Requirements for a cushion at the end stops of a robot's arm joints. A steel ring inside it carries the heavy load; the cushion softens first contact and keeps the ring in place.

- Ring: 60.3 mm outside, 42 high, standing on a flat pad. Its axis is parallel to the joint's axis, at a radius of 238 or 218 mm.
- A cover plate lies on top, 42 above the pad. It is 66 long radially, 50 wide at its inner end and 66 at its outer end.
- Behind the cushion stands a fixed abutment whose flank is a radial plane, 37 mm from the ring's centre at the nearer stop. A like flank on the moving link strikes the opposite side.
- After an overrun, which presses on it with 125 to 200 kN, the ring is flattened and must be exchanged.
- Oil mist, 5 to 45 °C.
- 1,600 a year, one kind for all places.

Both striking flanks are radial planes, so the cushion is a wedge: 68 mm long, 62 wide at its inner end and 83 at its outer end. At these radii its sides nearly point at the joint's axis and meet the flanks over their whole length. The half width of about 36 leaves 1 to 2 mm before the abutment, so it drops in without force.

Nitrile rubber withstands the oil. The hole is 59.3 mm for a ring of 60.3, so the cushion grips by being stretched and needs no bond. About 6 mm of rubber lies between ring and flank, and 4 mm at the two ends. In an overrun 125 kN on a side of 68 x 42 mm is 44 MPa even if it spreads evenly, which tears so thin a layer of nitrile; the cushion is therefore exchanged together with the flattened ring.

It is pressed and cured in a shut mould. The outside therefore has 1° of draft and 10 mm corners, and the height equals the ring's 42 mm, so the plate rests on steel and only touches the rubber.

The part in CadQuery (millimetres):

```python
"""Buffer. A cushion that is stretched over its crush ring."""

import cadquery as cq

CRUSH_RING = (60.3, 12.5)
BUFFER_HEIGHT = 42
BUFFER = (68, 62, 83)


def wedge(size, r):
    """A trapezium whose flanks point at its axis, which lies toward -x."""
    length, inner, outer = (side / 2 for side in size)
    points = [(-length, -inner), (length, -outer), (length, outer), (-length, inner)]
    return cq.Sketch().polygon(points + points[:1]).vertices().fillet(r)


buffer = (
    cq.Workplane("XY")
    .placeSketch(wedge(BUFFER, 10))
    .extrude(BUFFER_HEIGHT, taper=1)
    .faces(">Z")
    .workplane(origin=(0, 0, BUFFER_HEIGHT))
    .hole(2 * (CRUSH_RING[0] / 2 - 0.5))
)

result = buffer
```
